- Seals the plate that carries the cable connectors on the back of a robot's base, to IP54.
- Opening in the casting: 328 x 108 mm, corner radius 16 mm.
- Round the opening runs a recess 8 mm wide and 4 mm deep, with outer corners of 24 mm. It has no wall towards the opening, and the face leans back only 10 degrees from upright.
- The plate is 6 mm steel. Six M6 screws, outside the recess, pull it down until it bears on the metal beside the recess.
- The casting's recess isn't machined, so its floor is rough.
- Indoors, dust and splashing water. The plate comes off for repairs and must seal again.
- 200 a year.

The plate stops on metal, so the recess alone sets how far the seal is squeezed. Foam 6 mm thick is pressed to 4 mm, by a third of its height. That fills a rough cast floor and needs little force between screws that stand far apart. Solid rubber would push the plate up there.

The ring is 7 mm wide in a recess of 8 mm, so it has room to spread as it is pressed. Its inside follows the opening with the same 16 mm corners, and its outside corners are 23 mm. The screws lie outside, so the ring has no holes that could leak.

The foam has a self-adhesive back, and the ring is stuck to the floor of the recess, wiped free of dust and grease, before the plate goes on. With plain foam nothing would hold the ring until then: its top run, 342 mm long and limp, would sag out of the recess into the opening and leave a gap. The ring stays in place when the plate comes off. Before a new one is stuck in, the old glue is scraped away.

Closed-cell foam doesn't soak up water, and it springs back most of the way when the plate is taken off. After years under pressure it stays partly flat, so its height is checked at each repair: a ring under 5 mm would be pressed by less than a fifth, and is replaced. A steel-rule die cuts the ring in one stroke and costs little enough for 200 a year.

CAD program (CadQuery, mm):

```python
"""Connector gasket."""

import cadquery as cq

REAR_WINDOW = (328, 108)
WINDOW_CORNER = 16
FOAM_WIDTH, FOAM_THICK = 8, 6  # width of the recess, and the foam's height free


def window_block(window, margin=0):
    return (
        cq.Workplane("XY")
        .rect(window[0] + 2 * margin, window[1] + 2 * margin)
        .extrude(FOAM_THICK)
        .edges("|Z")
        .fillet(WINDOW_CORNER + margin)
    )


window = REAR_WINDOW

outside, inside = window_block(window, FOAM_WIDTH - 1), window_block(window)

result = outside.cut(inside)  # z = 0 is the self-adhesive back
```
